When a closed breaker is racked out of its frame, a small roller rides over a ramp and lifts a flat rod, which trips the breaker. Design the axle that carries this roller on the rod.

The rod is 3 mm thick, with a 6.1 mm hole at its foot. From the rod's outer face the axle stands out square. The roller is hardened steel, 14 mm in diameter and 7 mm long, with an 8.1 mm bore. It must turn freely and can't be allowed to come off, because the trip depends on it.

The ramp rises at 40° and touches the roller about 4.5 mm from the rod. The lifting force is estimated at 30 N, so about 40 N on the roller. It runs dry or lightly greased, indoors, for the life of the breaker. Yearly need: 3,000.

The load hardly matters here: 40 N at 4.5 mm is 0.18 N m, under 4 MPa on an 8 mm axle. The roller's bore sets the diameter, and lasting retention sets the rest.

The journal is 8 mm in diameter and 7.4 mm long, so the 7 mm roller has 0.4 mm of end play between the rod and the head. The head is 12 mm across and 1.5 mm thick. It overlaps the bore by almost 2 mm all round, yet stays 1 mm inside the roller's rim.

A 6 mm shank goes through the rod. The 8 mm journal seats on the rod's face, and the end of the shank is spun over behind it to a 1.2 mm head. Nothing can then unscrew or drop off, as a clip might.

This is a headed rivet in form, so it is cold headed in C10C, which is soft enough to rivet, and zinc plated.

CAD program (build123d, mm):

```python
"""Racking stud."""

from math import acos, atan2, cos, degrees, radians, sin
from build123d import *

def polar(radius, angle):
    return Vector(radius * cos(radians(angle)), radius * sin(radians(angle)))


def heading(way):
    return degrees(atan2(way.Y, way.X))


RIVET_HEAD = 1.2
SHEET = 3


def belt(*wheels):
    """The outline that runs anticlockwise round circles (centre, radius). A negative radius is a hollow, 0 a corner."""
    wheels = [(Vector(centre), radius) for centre, radius in wheels]
    pairs = list(zip(wheels, wheels[1:] + wheels[:1]))
    normals = [heading(b - a) - degrees(acos((ra - rb) / (b - a).length)) for (a, ra), (b, rb) in pairs]
    with BuildSketch() as sketch:
        with BuildLine():
            for k, ((a, ra), (b, rb)) in enumerate(pairs):
                come, go = normals[k - 1], normals[k]
                if ra:
                    turn = (go - come) % 360 if ra > 0 else -((come - go) % 360)
                    ThreePointArc(a + polar(ra, come), a + polar(ra, come + turn / 2), a + polar(ra, go))
                Line(a + polar(ra, go), b + polar(rb, go))
        make_face()
    return sketch.sketch


def outline(*corners, r=0):
    """A polygon of corners (u, v), rounded by r, or (u, v, radius)."""
    points, wheels = [Vector(*tuple(c)[:2]) for c in corners], []
    for k, corner in enumerate(corners):
        radius = corner[2] if isinstance(corner, tuple) and len(corner) > 2 else r
        come, go = heading(points[k] - points[k - 1]), heading(points[(k + 1) % len(points)] - points[k])
        turn = (go - come + 180) % 360 - 180
        radius = radius if turn > 0 else -radius
        wheels.append((points[k] + polar(radius / cos(radians(turn / 2)), come + turn / 2 + 90), radius))
    return belt(*wheels)


def turned(start, *steps, bore=0, edge=0.3):
    """Revolves steps (diameter, length) about z, from z = start, and breaks the two end edges."""
    points, z = [], start
    for d, length in steps:
        points += [(d / 2, z), (d / 2, z + length)]
        z += length
    if edge:
        first, last = points[0][0], points[-1][0]
        points = [(first - edge, start), (first, start + edge), *points[1:-1], (last, z - edge), (last - edge, z)]
    revolve(outline((bore / 2, start), *points, (bore / 2, z)).moved(Plane.XZ.location).faces(), Axis.Z)


def round_piece(start, *steps, bore=0, edge=0.3):
    with BuildPart() as piece:
        turned(start, *steps, bore=bore, edge=edge)
    return piece.part


def riveted_stud(shank, grip, *steps):
    """A stud that stands on z = 0, its tail spun over behind a plate as thick as grip."""
    return round_piece(-grip - RIVET_HEAD, (shank + 2, RIVET_HEAD), (shank, grip), *steps)


result = riveted_stud(6, SHEET, (8, 7.4), (12, 1.5))
```
